A sculpture's body rests on a steel head plate, 8 mm thick. Under the plate's front half stands a 45 mm square steel tube with a 3 mm wall. The body leans forward and loads this tube with about 3 kN. We want that force spread along the plate, and the corner stiffened fore and aft, by one piece on each side of the tube.

Take the tube's axis, where it meets the plate's underside, as datum. The underside rises 14° toward the front and ends 68 mm ahead of the datum. Cables pass behind, so stay within 85 mm to the rear. M10 nuts sit under the plate 60 mm to either side of the axis and need room for a socket. The assembly is welded and painted. Two pieces, for one sculpture.

A gusset lying flat on each side of the tube does both jobs and takes almost no width. At 3 mm thick its outer face is 25.5 mm from the axis, well clear of a socket on the nuts at 60 mm.

S235 matches the tube for welding, and a laser cuts the sloped edge directly. That top edge follows the 14° underside from 58 mm behind the axis to 62 mm ahead, about 124 mm of contact. If the gussets took the whole 3 kN, each would see 1500 / (124 × 3) = 4 MPa. Stiffness and weld length therefore set the size, not strength.

The plate runs down the tube to 107 mm below the datum and narrows there to 78 mm before its corners are rounded. The free corners have 15 to 30 mm radii.

The part in build123d (millimetres):

```python
"""Knee. The brief's datum lies at y = -110, z = 1012; the front is toward -Y, Z is up, and x = 0 is the middle of the plate's thickness."""

import math
from build123d import *

def tan(angle):
    return math.tan(math.radians(angle))


TILT, SPINE_Y, SPINE_Z = 14, 20, 1060
FLOOR_TOP = -60
FLOOR_T = 10
FLOOR_BOTTOM = FLOOR_TOP - FLOOR_T
STEEL_T = 3
CAPITAL_T = 8


def under_capital(y):
    """The height of the column head's sloping underside."""
    return SPINE_Z + (FLOOR_BOTTOM - CAPITAL_T) / math.cos(math.radians(TILT)) - (y - SPINE_Y) * tan(TILT)


def outline(corners, mode=Mode.ADD):
    """A polygon of (u, v) or (u, v, radius) corners, in the open sketch."""
    corners = [tuple(c) for c in corners]
    with BuildLine() as line:
        FilletPolyline(*[c[:2] for c in corners], radius=[c[2] if len(c) > 2 else 0 for c in corners], close=True)
    make_face(line.edges(), mode=mode)


with BuildPart() as knee:
    with BuildSketch(Plane.YZ):
        outline([(-52, under_capital(-52)), (-172, under_capital(-172)), (-178, 950, 30), (-150, 905, 20), (-72, 905, 15)])
    extrude(amount=STEEL_T / 2, both=True)

result = knee.part
```
